Each of two small fisheye cameras on an underwater robot needs its own dry body. Distances run back from its front end.

- Camera: 10 mm across, glued in from 9.2 to 28 mm, with a narrower lens ahead and a plug 5 mm long behind.
- Glass dome: flange 14.6 mm across and 2 mm thick, its back face at 9 mm, sealed by a 10 x 1 mm O-ring behind it.
- Retaining ring: M16 x 1, threaded to 5 mm, with a plain nose that presses the dome at 7 mm.
- Cable gland at the back: M10 x 1, 7 mm of thread. Some 12 mm of free length is needed between camera and gland for the plug and its wires.
- It slides into a 19.3 mm plastic bore. An M3 set screw, 17 mm back, must fix its depth and keep the picture upright.
- 0.3 MPa outside, salt water. 120 a year.

A round body with threads at both ends is lathe work: 6061-T6 bar, 19 mm across and 48 long, anodised.

From the front, an M16 thread runs 7.5 mm deep, 2.5 pitches past the ring's own, so the ring tightens on the glass and not on the thread's runout. The dome seats at 9 mm. Behind it a recess 0.75 mm deep squeezes the 1 mm O-ring by a quarter. A 10.2 mm bore then holds the camera against a step at 28 mm.

Behind that step the bore is 9 mm, the core size of the gland's thread, so one drilling serves both. With the gland in, 13 mm are left for the plug and wires.

Two flats, 17 mm apart, run from the back to 15.4 mm. A spanner holds them while the gland is tightened. The set screw bears on one flat, which keeps the picture upright, and against the flat's end, which sets the depth.

The model, in CadQuery:

```python
"""Camera housing. Its front end is at z = 0, and distances back from there are negative z."""

import cadquery as cq

EDGE = 0.3  # lead-in on the outer edges

GLAND_THREAD = (10, 1, 7)  # thread, pitch and length
CAMERA_D = 19
CAMERA_LONG = 48
CAMERA_BORE = 10.2
BEZEL_THREAD = (16, 1, 5)
DOME_FLANGE = (14.6, 2)
BEZEL_NOSE, BEZEL_TAP = 2, 7.5  # a plain nose bears on the glass, so that the tap goes 2.5 pitches past the bezel's thread
BEZEL_END = -(BEZEL_THREAD[2] + BEZEL_NOSE)
DOME_SEAT = BEZEL_END - DOME_FLANGE[1]
CAMERA_FLOOR, CAMERA_ROOM = -28, GLAND_THREAD[0] - GLAND_THREAD[1]  # the wiring room, 13 long, lies between this floor and the gland
CAMERA_INSIDE = [(CAMERA_ROOM, -CAMERA_LONG), (CAMERA_ROOM, CAMERA_FLOOR), (CAMERA_BORE, CAMERA_FLOOR), (CAMERA_BORE, DOME_SEAT - 0.75), (12.7, DOME_SEAT - 0.75), (12.7, DOME_SEAT), (15, DOME_SEAT), (15, 0)]
CAMERA_GRIP = (-26, -8)
CAMERA_FLATS = (17, sum(CAMERA_GRIP) / 2 + 1.6)  # for a spanner; the set screw bears on one and against its end, and so sets the view upright and the lens's depth

body = cq.Workplane("XY").circle(CAMERA_D / 2).extrude(-CAMERA_LONG).faces("|Z").edges().chamfer(EDGE)

# Stepped bore, from corners (diameter, z)
inside = (
    cq.Workplane("XZ")
    .polyline([(0, -CAMERA_LONG)] + [(d / 2, z) for d, z in CAMERA_INSIDE] + [(0, 0)])
    .close()
    .revolve(360, (0, 0, 0), (0, 1, 0))
)

# Two flats for a spanner, square to y
across, flat_end = CAMERA_FLATS
flats = (
    cq.Workplane("XY", origin=(0, 0, -CAMERA_LONG))
    .pushPoints([(0, -across), (0, across)])
    .rect(2 * across, across)
    .extrude(CAMERA_LONG + flat_end)
)

# Threads for the gland at the back and the bezel at the front
gland_tap = cq.Workplane("XY", origin=(0, 0, -CAMERA_LONG)).circle(GLAND_THREAD[0] / 2).extrude(GLAND_THREAD[2] + 3)
bezel_tap = cq.Workplane("XY").circle(BEZEL_THREAD[0] / 2).extrude(-BEZEL_TAP)

result = body.cut(inside).cut(flats).cut(gland_tap).cut(bezel_tap)
```
